The dark face of a toy robot, set in a recess in its head. Lit eyes and a lit smile show through it, and no fastener or moulding mark may be seen.

Datum: the point midway between the eyes, on the recess's floor.

- Recess: 79.8 wide, from 46.4 below to 30.3 above, 16.6 corner radius, all at its mouth; the walls close in by 0.8° toward the floor. The sides and the top bow outward to a 400 mm radius, the sides widest at 8 below the datum and the top highest in the middle; the lower edge is straight. The head's front edge follows a cylinder of 205 mm radius about a sideways axis, highest (12.0) at 7.3 below the datum.
- Eye rings: 26.9 across, 20.6 either side.
- Smile: an arc of 164°, radius 9.2, 1.9 wide at the front, centred 23.8 below.
- A 1.3 mm plate behind the eyes covers most of the floor, but not the lowest 10 mm.
- 2.6 mm thread-forming screws come from behind at (±12, 21.7) and (±20, −30.3), and reach 5.3 mm past that plate.

Children poke it. 100,000 a year.

No visible marks means that everything happens at the back. The panel is a 1.7 mm skin of black ABS that follows the 205 mm curve, so it lies flush with the head's edge. The gap round it is 0.2 to 0.3 mm.

Eye holes are 27.3 mm and the smile's slot is 2.4 mm wide, which gives each lit piece 0.2 to 0.25 mm all round.

Four bosses, 5.2 mm across, stand on the plate behind and take the screws. They also carry a poke straight to the recess's floor. Their pilot holes are 7.3 mm deep in the upper two and 8.1 mm in the lower two, past the screws' 5.3, and stop 1.2 mm behind the front face.

On a plain skin the bosses would show on the front as four sink marks: their walls are 1.7 mm thick at the foot, as thick as the skin, where about 1.0 mm (60%) is the usual limit behind a visible face. A 2.6 mm screw needs that wall, so each boss has a groove in the skin round its foot, 0.5 mm deep and 1.5 mm wide, and the pilot holes go on to about the groove's floor. That leaves some 1.3 mm of skin under the wall. The largest ball that fits in where the two meet is then (0.85² + 1.3²) / 1.3 = 1.9 mm across, about as with a 1.0 mm wall on the plain skin: (0.5² + 1.7²) / 1.7 = 1.8 mm. In the groove the skin has only half its bending strength, (1.2 / 1.7)² = 0.5, so the first mouldings must be poked beside the bosses too.

A plain front would also show weld lines, where the melt closes again past the smile and the eye holes. The mould's front face has a fine spark-eroded texture, about Ra 2.2 µm, to hide them.

The gate is the awkward part, since a stub on the edge would show or hold the panel off its seat. A tab 8 mm wide stands behind the middle of the lower edge, where the plate doesn't reach. It ends 1.3 mm above the floor, and the gate's stub has that room.

The part in FreeCAD (millimetres):

```python
"""Face panel. A tab behind its lower edge ends clear of the head, and takes the gate.

The datum, midway between the eyes on the recess's floor, is at (0, 210.3, 27); y points up and z out of the face.
"""

from math import atan2, degrees, radians, sqrt, tan

import FreeCAD as App
import Part
from FreeCAD import Vector

DRAFT = 0.7
PLAY = 0.1
PIN_DRAFT = 0.55
PILOT = 2.1
BOSS = 5.2
HEAD_HALF = 42.3
HEAD_LOW = 161.5
HEAD_TOP = 243
HEAD_CORNER = 19
HEAD_CROWN_R = 400
FACE_FRONT, FACE_Z, FACE_R, FACE_RIM, FACE_THICK = 39, 203, 205, 2, 1.7
EYES = [(20.6, 210.3), (-20.6, 210.3)]
EYE_D = 27
SMILE_Z, SMILE_R, SMILE_WIDTH, SMILE_ARC = 186.5, 9.2, 1.9, 164
BULKHEAD = 27
DIFFUSER_THICK = 1.3
FACE_SCREWS = [(s * x, z) for s in (1, -1) for x, z in ((12, 232), (20, 180))]
GROOVE_D, GROOVE_DEPTH = 8.3, 0.5  # in the skin, round the foot of each boss
GATE_TAB = (8, 2)
TAB_DRAFT = 4


def slope(angle):
    return tan(radians(angle))


def cone(at, d, z0, z1, draft=DRAFT):
    """A round body that is d across at z1 and widens toward z0."""
    foot, way, high = Vector(*at, z0), Vector(0, 0, z1 - z0), abs(z1 - z0)
    if draft:
        return Part.makeCone(d / 2 + high * slope(draft), d / 2, high, foot, way)
    return Part.makeCylinder(d / 2, high, foot, way)


def pilot_holes(places, d, mouth, floor):
    """Holes for thread-forming screws: d across halfway down the thread, with a lead-in."""
    way = 1 if floor > mouth else -1
    narrow = d - 2 * (abs(floor - mouth) - 3) * slope(PIN_DRAFT)
    holes = [cone(at, narrow, mouth, floor, PIN_DRAFT) for at in places]
    return holes + [cone(at, d - 0.2, mouth, mouth + way * 0.6, 30) for at in places]


def panel(x0, x1, y0, y1, z):
    return Part.makePolygon([Vector(x0, y0, z), Vector(x1, y0, z), Vector(x1, y1, z), Vector(x0, y1, z), Vector(x0, y0, z)])


def arc_band(at, r, width, start, arc):
    """A stretch of a ring, from the angle start, with round ends."""
    up, end = Vector(0, 0, 1), start + arc
    first, last = Part.makeCircle(r, at, up, start, end).Vertexes
    return Part.Face(Part.Wire([
        Part.makeCircle(r + width / 2, at, up, start, end),
        Part.makeCircle(width / 2, last.Point, up, end, end + 180),
        Part.makeCircle(r - width / 2, at, up, start, end),
        Part.makeCircle(width / 2, first.Point, up, start - 180, start),
    ]))


def head_outline(side, top, low, z, inset=0):
    """A rounded square with crowned top and sides, set in by so much on each, and by inset all round."""
    half, mid = HEAD_HALF - side, (HEAD_LOW + HEAD_TOP) / 2
    corner = HEAD_CORNER - side
    reach = HEAD_CROWN_R - corner

    # centres of the top, the right side and the right corners
    crown = Vector(0, HEAD_TOP - top - HEAD_CROWN_R, z)
    flank = Vector(half - HEAD_CROWN_R, mid, z)
    across = flank - crown
    square = Vector(across.y, -across.x, 0).normalize()
    upper = (crown + flank) * 0.5 + square * sqrt(reach**2 - across.Length**2 / 4)
    lower_y = HEAD_LOW + low + corner
    lower = Vector(flank.x + sqrt(reach**2 - (lower_y - mid)**2), lower_y, z)

    # angles at which the arcs meet
    a = degrees(atan2(lower.y - flank.y, lower.x - flank.x))
    b = degrees(atan2(upper.y - flank.y, upper.x - flank.x))
    c = degrees(atan2(upper.y - crown.y, upper.x - crown.x))

    right = [(lower, corner, -90, a), (flank, HEAD_CROWN_R, a, b), (upper, corner, b, c)]
    left = [(Vector(-p.x, p.y, z), r, 180 - end, 180 - start) for p, r, start, end in reversed(right)]
    arcs = right + [(crown, HEAD_CROWN_R, c, 180 - c)] + left
    edges = [Part.makeCircle(r - inset, p, Vector(0, 0, 1), start, end) for p, r, start, end in arcs]
    foot = lower_y - corner + inset
    edges.append(Part.makeLine(Vector(-lower.x, foot, z), Vector(lower.x, foot, z)))
    return Part.Wire(edges)


def face_curve(back=0):
    """All that lies behind the face's cylinder, set back by so much."""
    body = Part.makeCylinder(FACE_R - back, 120)
    body.Placement = App.Placement(Vector(-60, FACE_Z, FACE_FRONT - FACE_R), App.Rotation(Vector(0, 1, 0), 90))
    return body


def smile(z, grow=0):
    return arc_band(Vector(0, SMILE_Z, z), SMILE_R, SMILE_WIDTH + 2 * grow, 270 - SMILE_ARC / 2, SMILE_ARC)


DIFFUSER_TOP = BULKHEAD + DIFFUSER_THICK
FACE_LOW = HEAD_LOW + FACE_RIM + 0.7


def gate_tab(top):
    """What lies under the height top, behind the middle of the face's lower edge."""
    root, half, low = FACE_FRONT - 3, GATE_TAB[0] / 2, FACE_LOW - 20
    inset = (root - DIFFUSER_TOP) * slope(TAB_DRAFT)
    return Part.makeLoft([
        panel(-half, half, low, top, root),
        panel(-half + inset, half - inset, low + inset, top - inset, DIFFUSER_TOP),
    ], True, True)


sizes = (FACE_RIM + 0.5, FACE_RIM + 0.6, FACE_LOW - HEAD_LOW)
front = FACE_FRONT + 0.5
p = Part.makeLoft([
    head_outline(*sizes, BULKHEAD),
    head_outline(*sizes, front, (front - BULKHEAD) * slope(PIN_DRAFT)),
], True, True)
p = p.common(face_curve())  # the front: fine spark-eroded texture, about Ra 2.2 µm, which hides weld lines
p = p.cut(face_curve(FACE_THICK).cut(gate_tab(FACE_LOW + GATE_TAB[1])))
p = p.cut([cone(at, EYE_D + 2 * PLAY + 0.1, BULKHEAD, FACE_FRONT + 1, 0) for at in EYES])
p = p.cut(smile(BULKHEAD, 0.25).extrude(Vector(0, 0, FACE_FRONT + 1 - BULKHEAD)))
# grooves round the bosses' feet, and pilot holes about as deep, keep sink marks off the front
p = p.cut([cone(at, GROOVE_D, DIFFUSER_TOP, FACE_FRONT).common(face_curve(FACE_THICK - GROOVE_DEPTH)) for at in FACE_SCREWS])
p = p.fuse([cone(at, BOSS, FACE_FRONT, DIFFUSER_TOP).common(face_curve(FACE_THICK / 2)) for at in FACE_SCREWS]).removeSplitter()
for at in FACE_SCREWS:  # the skin curves back less at the lower two
    p = p.cut(pilot_holes([at], PILOT, DIFFUSER_TOP, DIFFUSER_TOP + (7.3 if at[1] > FACE_Z else 8.1)))

result = p
Part.show(result)
```
